Small coding robots run on classroom tables and floors and need a tyre that grips there and that a child can change without glue. The hub's rim is 13.4 mm wide and 32 mm across at its inboard end, tapering to 31.7 mm at the outer face, with space for an inward lip at each end down to 28 mm diameter. The axle stands 21.5 mm above the floor. On the inboard side a fixed plate is only 3.7 mm from the rim's end. One tyre carries about 7 N when a hand leans on the robot, and passes a drive force of 0.018 / 0.0215 = 0.84 N without creeping round the rim. With four on each robot, the yearly quantity is 80,000.

Natural rubber grips smooth floors and stretches far enough to go on by hand. The bore is 31.3 mm, so it sits on the rim with 2 % stretch at the inboard end and 1 % at the outer one, and that holds it against creep. A 2.3 mm lip on each side keeps it from walking off; getting a lip over the rim takes 14 % stretch, easy for rubber. The inner lip leaves 1.4 mm to the fixed plate.

The outside is 43 mm, as the axle height asks, and 18 mm wide, with the tread slightly crowned. Solid rubber would be heavy and hard under so light a robot, so two ring-shaped chambers open towards the rim. Above them the tread is 3.2 mm thick, and 1.4 mm remains under the grooves, falling with the crown to 1.2 mm at the chambers' outer corners.

Twenty wavy grooves, 1.8 mm deep, cross the tread, each bridged by a tie at the middle. The tyre is pressed in a mould that parts along that middle, then stripped off its core.

CAD program (build123d, mm):

```python
"""Tyre."""

from build123d import *

WHEEL_D, WHEEL_W = 43, 18
HUB_D = 32
HUB_W = 13.4
LIP_D = 28
SHOULDER_R, CROWN = 2.6, 0.7
CHAMBER_D, CHAMBER_W, CHAMBER_RIB, STRETCH = 36.6, 4.6, 1.6, 0.7  # air chambers inside the tyre
GROOVES, GROOVE_W, GROOVE_DEEP, GROOVE_WAVE, TIE_W, TIE_DEEP = 20, 2.3, 1.8, 1.2, 0.9, 0.6


def tyre_section(sunk=0.0):
    """Half of the tyre's outside, across its axis, with the tread lowered by sunk."""
    radius, side = WHEEL_D / 2 - sunk, WHEEL_W / 2
    with BuildSketch(Plane.XZ) as section:
        with BuildLine():
            ThreePointArc((radius - CROWN, -side), (radius, 0), (radius - CROWN, side))
            Polyline((radius - CROWN, side), (LIP_D / 2, side), (LIP_D / 2, -side), (radius - CROWN, -side))
        make_face()
        fillet(section.vertices().group_by(Axis.X)[-1], SHOULDER_R - sunk * 0.6)
    return section.sketch


side, wave = WHEEL_W / 2 + 0.5, GROOVE_WAVE
with BuildPart(mode=Mode.PRIVATE) as groove:
    with BuildSketch(Plane.YZ.offset(HUB_D / 2)):
        with BuildLine():
            for wall in (-GROOVE_W / 2, GROOVE_W / 2):
                ThreePointArc((wall, -side), (wall - wave, -side / 2), (wall, 0))
                ThreePointArc((wall, 0), (wall + wave, side / 2), (wall, side))
            for end in (-side, side):
                Line((-GROOVE_W / 2, end), (GROOVE_W / 2, end))
        make_face()
    extrude(amount=WHEEL_D / 2 - HUB_D / 2 + 1, dir=(1, 0, 0))
    revolve(tyre_section(GROOVE_DEEP), axis=Axis.Z, mode=Mode.SUBTRACT)
    Cylinder(WHEEL_D / 2 - TIE_DEEP, TIE_W, rotation=(0, 0, 180), mode=Mode.SUBTRACT)  # a tie crosses each groove
with BuildPart() as tyre:
    revolve(tyre_section(), axis=Axis.Z)
    Cylinder((HUB_D - STRETCH) / 2, HUB_W, mode=Mode.SUBTRACT)  # stretched onto the hub, between two lips
    with BuildSketch(Plane.XZ):
        with Locations((CHAMBER_D / 2, 0)), GridLocations(0, CHAMBER_W + CHAMBER_RIB, 1, 2):
            RectangleRounded(CHAMBER_W, CHAMBER_W, 1, align=(Align.MAX, Align.CENTER))
    revolve(axis=Axis.Z, mode=Mode.SUBTRACT)
    fillet(tyre.edges().filter_by(GeomType.CIRCLE).filter_by(lambda e: abs(e.radius - LIP_D / 2) < 0.01 and abs(e.arc_center.Z) > HUB_W / 2 + 0.1), 0.5)
    with PolarLocations(0, GROOVES, start_angle=180 / GROOVES):
        add(groove.part, mode=Mode.SUBTRACT)

result = tyre.part
```
